This part closes the lower end of a prosthetic knee's damper, carries its pivot and contains its accumulator. Heights are above the pivot axis.

- Pivot: two flanged bushes, 12 mm outside, 9 mm long, flanges 18 × 1 mm, with outer faces 21 mm apart.
- Cylinder: 28 mm bore from 52.4 mm up. A bulkhead's face rests on this part at 58 mm.
- A ring nut, 25.2 mm inside, presses up on it at 45.5 mm.
- A set screw with a 2 mm dog, run in through the cylinder's wall once this part is in place, sets its angle. The dog lies at 48.7 mm, square to the pivot axis, and reaches to 12.6 mm from the cylinder's axis; allow 0.5 mm of axial play.
- Accumulator: 20 mm bore, floor at 13 mm, open at the top; up to 12 bar of oil above its piston; below it, vented air and a spring, 18.5 mm outside, which presses on the floor with up to 380 N.
- An M2.5 × 40 screw from below holds that piston during filling; a 3 × 2.2 mm breather then closes the way.
- A strain gauge, 3 × 4 mm, must read the axial force: 10.6 kN push, 5.8 kN pull.
- 8,000 a year.

Pivot, closure and accumulator lie on one axis, so one turned piece in 7075-T6 does all three, and the whole force passes a plain tube that the gauge can read.

The tube is 25 mm outside and 20 mm inside: 10.6 kN ÷ 177 mm² = 60 MPa at the gauge. A flat, 0.3 mm deep at 27 mm height, seats the gauge. Hard anodising and honing give the accumulator's seal its track.

Above 45.5 mm a 27.94 mm spigot fills the cylinder's bore and gives the nut its shoulder. Its 3.65 mm groove holds an O-ring and a back-up ring. The slot for the dog is 2.05 mm wide, which fixes the angle, and 3.4 mm long, which leaves 0.7 mm each way so that the bulkhead alone sets the height.

The foot is milled to 19 mm between the bush flanges and cross-bored 12 mm, with 0.8 mm chamfers for the bushes. Just above this bore, the filling screw's 2.7 mm hole is opened to 3 mm for the breather.

CAD program (FreeCAD, mm):

```python
"""Bottom cap."""

import FreeCAD as App
import Part
from FreeCAD import Vector

LEAD = 0.4  # lead-in chamfers
TRUNNION_HALF, TRUNNION_END, TRUNNION_TOP, BUSH_D, BUSH_LEAD = 9.5, -11, 11, 12, 0.8
CAP_BORE = 28
BULKHEAD_TOP = 69.3
BULKHEAD_L = 11.3
CAP_OD = 25
CAP_SHOULDER_Z = 45.5
KEY_Z = 48.7
KEY_DEPTH = 1.6
KEY_SLOT = (3.4, 2.05)
GAUGE_Z = 27
GAUGE_FLAT = 6
GAUGE_SINK = 0.3
STORE_BORE = 20
STORE_FLOOR = 13
HOLD_WAY = 3.4
HOLD_HOLE = 2.7
VENT_D = 3
VENT_L = 2.2
VENT_Z = 6.3
BACKUP = 1
CAP_RING_Z = 53.1
RING_DEPTH, RING_WIDTH = 1.65, 2.65  # grooves for 2 mm O-rings
SIDES = (-1, 1)
CAP_TOP = BULKHEAD_TOP - BULKHEAD_L
CAP_GROOVE_D, CAP_GROOVE = CAP_BORE - 2 * RING_DEPTH, BACKUP + RING_WIDTH  # the O-ring, and a back-up ring on its dry side


def profile(*points):
    """A closed outline in the side plane: half a section to revolve."""
    corners = [Vector(x, 0, z) for x, z in points]
    return Part.Face(Part.makePolygon(corners + corners[:1]))


def groove(r_top, r_root, z, width):
    return [(r_top, z), (r_root, z), (r_root, z + width), (r_top, z + width)]


def drill_point(d, depth):
    """The room that a twist drill leaves, from z = 0 up."""
    outline = profile((0, 0), (d / 2, 0), (d / 2, depth), (0, depth + 0.3 * d))
    return outline.revolve(Vector(0, 0, 0), Vector(0, 0, 1), 360)


GAUGE_X = GAUGE_SINK - CAP_OD / 2
HOLD_HOLES = [(d, end - TRUNNION_END) for d, end in ((HOLD_WAY, 0), (HOLD_HOLE, STORE_FLOOR + 1), (VENT_D, VENT_Z + VENT_L))]


def key_slot():
    x, half, r = KEY_DEPTH - CAP_BORE / 2, (KEY_SLOT[0] - KEY_SLOT[1]) / 2, KEY_SLOT[1] / 2
    low, high = KEY_Z - half, KEY_Z + half
    edges = [
        Part.LineSegment(Vector(x, r, low), Vector(x, r, high)).toShape(),
        Part.Arc(Vector(x, r, high), Vector(x, 0, high + r), Vector(x, -r, high)).toShape(),
        Part.LineSegment(Vector(x, -r, high), Vector(x, -r, low)).toShape(),
        Part.Arc(Vector(x, -r, low), Vector(x, 0, low - r), Vector(x, r, low)).toShape(),
    ]
    return Part.Face(Part.Wire(edges))


# The dog, in a slot that leaves it 0.7 each way along the axis, sets the pivot's angle to the cylinder. The ring nut, at 40 N m, presses the cap on the bulkhead with 8.5 kN.
# All of the damper's force, push and pull, passes the cap's tube, where the strain gauge reads it. The tube's bore is hard anodised and honed
r, spigot, bore = CAP_OD / 2, CAP_BORE / 2 - 0.03, STORE_BORE / 2
cap = profile((0, TRUNNION_END), (r - 2, TRUNNION_END), (r, TRUNNION_END + 2), (r, CAP_SHOULDER_Z), (spigot, CAP_SHOULDER_Z),
              *groove(spigot, CAP_GROOVE_D / 2, CAP_RING_Z, CAP_GROOVE), (spigot, CAP_TOP - LEAD), (spigot - LEAD, CAP_TOP),
              (bore + 0.5, CAP_TOP), (bore, CAP_TOP - 1.4), (bore, STORE_FLOOR), (0, STORE_FLOOR)
              ).revolve(Vector(0, 0, 0), Vector(0, 0, 1), 360)
for side in SIDES:
    y = side * (TRUNNION_HALF + 5)
    cap = cap.cut(Part.makeBox(2 * CAP_OD, 10, 30, Vector(-CAP_OD, y - 5, TRUNNION_TOP - 30)))
cap = cap.cut(Part.makeCylinder(BUSH_D / 2, 2 * TRUNNION_HALF, Vector(0, -TRUNNION_HALF, 0), Vector(0, 1, 0)))
for side in SIDES:
    cap = cap.cut(Part.makeCone(BUSH_D / 2 + BUSH_LEAD, BUSH_D / 2, BUSH_LEAD,
                                Vector(0, side * TRUNNION_HALF, 0), Vector(0, -side, 0)))
for d, depth in HOLD_HOLES:
    cap = cap.cut(drill_point(d, depth).translated(Vector(0, 0, TRUNNION_END)))
cap = cap.cut(key_slot().extrude(Vector(-2 * KEY_DEPTH, 0, 0)))
cap = cap.cut(Part.makeBox(1, CAP_OD, GAUGE_FLAT, Vector(GAUGE_X - 1, -CAP_OD / 2, GAUGE_Z - GAUGE_FLAT / 2)))

result = cap.removeSplitter()
Part.show(result)
```
